- **Job:** carry two folding propeller blades on the motor's axis of an unmanned aircraft.
- **Blades:** roots 8 mm thick, rounded to 4.5 mm about a 3 mm pin, with a square heel and 1 mm chamfers along the edges of both faces. The pins lie 22 mm either side of the axis and square to it. The blades fold aft by 90° and must stop at both ends of that swing.
- **Pull:** each blade weighs 14 g, with its centre 89 mm from the axis, at 7,400 rpm.
- **Stud:** 8 mm, through the middle. There is 10 mm of its length for this piece between a drive cone and a washer.
- **Drive:** two lugs on the cone, 14.1 mm apart and 2.5 mm high, pass on up to 1.3 N m.
- **Pins:** 20 mm bolts with 13 mm of plain shank and lock nuts.
- **Number:** 40 a year. It must be in balance.

At 7,400 rpm each blade pulls with 0.014 x 0.089 x 775² = 750 N, a load that returns with every start. I mill the yoke from 7075 aluminium, symmetrical about the shaft, so it is balanced as cut.

It is a bar 54 mm long, 10 deep and 14 wide with round ends. The 14 mm width fits between the cone's lugs, which turn it without relying on friction. An 8.03 mm bore centres it on the stud.

A slot 8.2 mm wide at each end takes the blade's root and leaves two cheeks of 2.9 mm. Each cheek carries 375 N. Beside the 3.1 mm pin hole it has 6.9 x 2.9 mm of metal, so 19 MPa, and the pin presses with 43 MPa at its head. At the nut the plain shank ends 1 mm short of the outer face, so it bears on only 1.9 mm of the cheek, with 66 MPa. All three are low for this alloy.

The slot's floor lies 4.6 mm from the pin, 0.1 mm behind the blade's heel. That flat stops the blade when it is open, and again when it has folded by 90°.

The part in build123d (millimetres):

```python
"""Yoke."""

from build123d import *

yoke_size, blade_pin, blade_root, blade_hub = (54, 10, 14), 22, 8, 4.5
yoke_bore = 8.03
pin_hole = 3.1


def area(x0, x1, y0, y1, r=0):
    with BuildSketch() as patch:
        with Locations(((x0 + x1) / 2, (y0 + y1) / 2)):
            RectangleRounded(abs(x1 - x0), abs(y1 - y0), r) if r else Rectangle(abs(x1 - x0), abs(y1 - y0))
    return patch.sketch


def fork_outline(hand):
    return area(hand * (blade_pin - blade_hub - 0.1), hand * (yoke_size[0] / 2 + 4), -blade_root / 2 - 0.1, blade_root / 2 + 0.1, 1.5)


long, deep, wide = yoke_size
forks = [fork_outline(hand) for hand in (1, -1)]
with BuildPart() as yoke:
    with BuildSketch(Plane.XZ):
        SlotOverall(long, deep)
        with GridLocations(2 * blade_pin, 0, 2, 1):
            Circle(pin_hole / 2, mode=Mode.SUBTRACT)
    extrude(amount=wide / 2, both=True)
    with BuildSketch():
        Circle(yoke_bore / 2)
        add(forks)
    extrude(amount=deep, both=True, mode=Mode.SUBTRACT)

result = yoke.part
```
